- The piece a patient closes the lips on to inhale through a breathing trainer, for 2 s or more, 10 to 15 times a session.
- Fits a soft EVA hose cuff: 13.3 mm outside, bore 12.5 mm at the end face, narrowing to 12.1 at 15 mm deep. It is pulled out by hand for washing at 50 °C, with under 40 N.
- Between sessions it parks in an open clip, 13.9 mm in bore and 5 mm wide, whose mouth is 13.0 mm. The clip grips it between 1.5 and 6.5 mm from the hose's end.
- Passes 1200 cc/s with little suction.
- No sharp edge or flash where the lips close on it.
- 400,000 a year, two per product.

Lips, clip and hose each want a different section, so the piece changes along its 61 mm. PP suits it: it is cheap, tough and stands the wash.

The plug is 12.8 mm at its step and 11 mm long. It tapers, has a lead-in, and stretches the cuff by 0.3 mm. The step up to 13.8 mm stops it at the hose's end. The next 7 mm stay round and bare, which leaves the 5 mm clip room on both sides; the stem snaps through a mouth 0.8 mm narrower.

Beyond that it flares to a flat oval. A rim, 32.5 x 16 mm over all with 0.9 mm radii, gives the lips something to hold behind.

The bore widens steadily from 10 mm at the plug's tip, so one core draws out through the mouth, between two side halves. Their parting line crosses the rim, so it must be kept free of flash there. At 1200 cc/s the air moves at 15 m/s in the plug's tip, about 0.14 kPa. The gate is at the plug's tip, hidden in the hose.

The model, in CadQuery:

```python
"""Mouthpiece. Z runs from the plug's tip up to the mouth; the hose's end is at Z = PLUG_L."""

from math import radians, tan
import cadquery as cq

FIT_DRAFT = 0.7  # push fits are 1:40 cones
PLUG_D, PLUG_L, PLUG_LEAD_IN = 12.8, 11, (0.5, 1.5)  # the part of the stem that goes into the cuff
STEM_D, STEM_L = 13.8, 18  # the clip takes the bare stem
MOUTH_L, MOUTH_T, MOUTH_WALL = 61, 14, 1.2
MOUTH_ROWS = [(24, 21), (31, 25), (MOUTH_L, 30.5)]  # along, wide
LIP_W, LIP_L, LIP_R = 1, 4.5, 0.9


def flare(d, inset=0):
    """The mouthpiece from a stem of diameter d to its mouth: the outside, or with inset the room in it."""
    lofts = []
    for rows in ([(STEM_L, d), *MOUTH_ROWS[:2]], MOUTH_ROWS[1:]):
        sections = []
        for z, wide in rows:
            thick = d + (MOUTH_T - d) * (z - STEM_L) / (MOUTH_L - STEM_L)
            section = cq.Workplane("XY", origin=(0, 0, z)).ellipse(wide / 2 - inset, thick / 2 - inset)
            sections.append(section.val())
        lofts.append(cq.Workplane(obj=cq.Solid.makeLoft(sections)))
    return lofts[0].union(lofts[1])


def mouth_room():
    """The air passage through the mouthpiece."""
    r = PLUG_D / 2 - MOUTH_WALL
    bore = cq.Solid.makeCone(r - STEM_L * tan(radians(FIT_DRAFT)), r, STEM_L)
    return flare(PLUG_D, MOUTH_WALL).union(cq.Workplane(obj=bore))


def mouth_outside():
    """The mouthpiece before its core: lip, flare, stem and plug."""
    lip = (
        cq.Workplane("XY", origin=(0, 0, MOUTH_L))
        .ellipse(MOUTH_ROWS[-1][1] / 2 + LIP_W, MOUTH_T / 2 + LIP_W)
        .extrude(-LIP_L)
        .edges("%ELLIPSE")
        .fillet(LIP_R)
    )
    slope = tan(radians(FIT_DRAFT))
    tip_r = PLUG_D / 2 - PLUG_L * slope
    inward, along = PLUG_LEAD_IN
    stem = (
        cq.Workplane("XZ")
        .polyline([
            (0, 0),
            (tip_r - inward, 0),
            (tip_r + along * slope, along),
            (PLUG_D / 2, PLUG_L),
            (STEM_D / 2, PLUG_L),
            (STEM_D / 2, STEM_L),
            (0, STEM_L),
        ])
        .close()
        .revolve(360, (0, 0, 0), (0, 1, 0))
    )
    return lip.union(flare(STEM_D)).union(stem)


result = mouth_outside().cut(mouth_room())
```
